Please design the centre piece of the pan support in a halogen moisture analyzer. It stands on the weighing post and carries three wire arms under a 90 mm pan. Datum: the post's top, on its axis.

- Post: PEEK, 10 mm across; bore 5.0 wide and 13 deep; keyway in the rear wall 2.5 wide and 4 deep.
- Arms: 1.6 mm stainless wire, underside at 5.4 mm, one forward and two at 120° to it. Each has two legs 7 mm apart, from 6 mm out. The pan's handle rises between them, so they must keep this angle.
- Collar round the post: 24 mm outside, top at 1.2, up to 0.4 off centre. Drips must fall outside it; it must stay untouched while the post sinks 0.6 mm.
- Load: a 10 N push, up to 45 mm off the axis, in air at 199 °C.

It lifts out for washing. 3,000 a year.

The support must drop onto the post at one angle, hold the arms at 5.4 mm and shed drips outside the collar. Its main faces are round, so it is turned from bar. Stainless 304 stands the heat and washing, and welds to the arms.

The disc is 26 mm across, overhangs the centred collar by 1 mm, and gives each leg about 6.5 mm to lie on. A 10 mm boss holds its underside 2.4 mm above the collar; straight on the post, it would strike.

The stem, 4.92 mm by 10 long, slides freely in the bore. Its play lets the pan's rim tip by about 0.4 mm. A 2 mm cross hole, 2.2 mm below the shoulder, takes a pressed-in pin that stands in the keyway, 0.8 mm off its bottom, so the shoulder carries the weight.

The hole is the weakest section: 10 N × 45 mm / 4.7 mm³ = 96 MPa, below the yield stress even at 199 °C.

The part in FreeCAD (millimetres):

```python
"""Support hub."""

import FreeCAD as App
import Part
from FreeCAD import Vector

PAN_Z = 112
HUB_D, HUB_T, HUB_BOSS, STEM_D, STEM_PLAY, STEM_LONG, POST_TOP = 26, 1.8, 10, 5, 0.08, 10, 105
CROSS_PIN = (2, 6)
CROSS_Z = 2.2
ARM_D = 1.6
HUB_HIGH = PAN_Z - ARM_D - POST_TOP

boss = Part.makeCylinder(HUB_BOSS / 2, HUB_HIGH)
flange = Part.makeCylinder(HUB_D / 2, HUB_T, Vector(0, 0, HUB_HIGH - HUB_T))
stem = Part.makeCylinder((STEM_D - STEM_PLAY) / 2, STEM_LONG, Vector(0, 0, -STEM_LONG))
stem_end = [e for e in stem.Edges if abs(e.CenterOfMass.z + STEM_LONG) < 0.01]
stem = stem.makeChamfer(0.7, stem_end)
hub = boss.multiFuse([flange, stem]).removeSplitter()

cross_hole = Part.makeCylinder(
    CROSS_PIN[0] / 2, HUB_BOSS, Vector(0, -HUB_BOSS / 2, -CROSS_Z), Vector(0, 1, 0)
)

result = hub.cut(cross_hole)
Part.show(result)
```
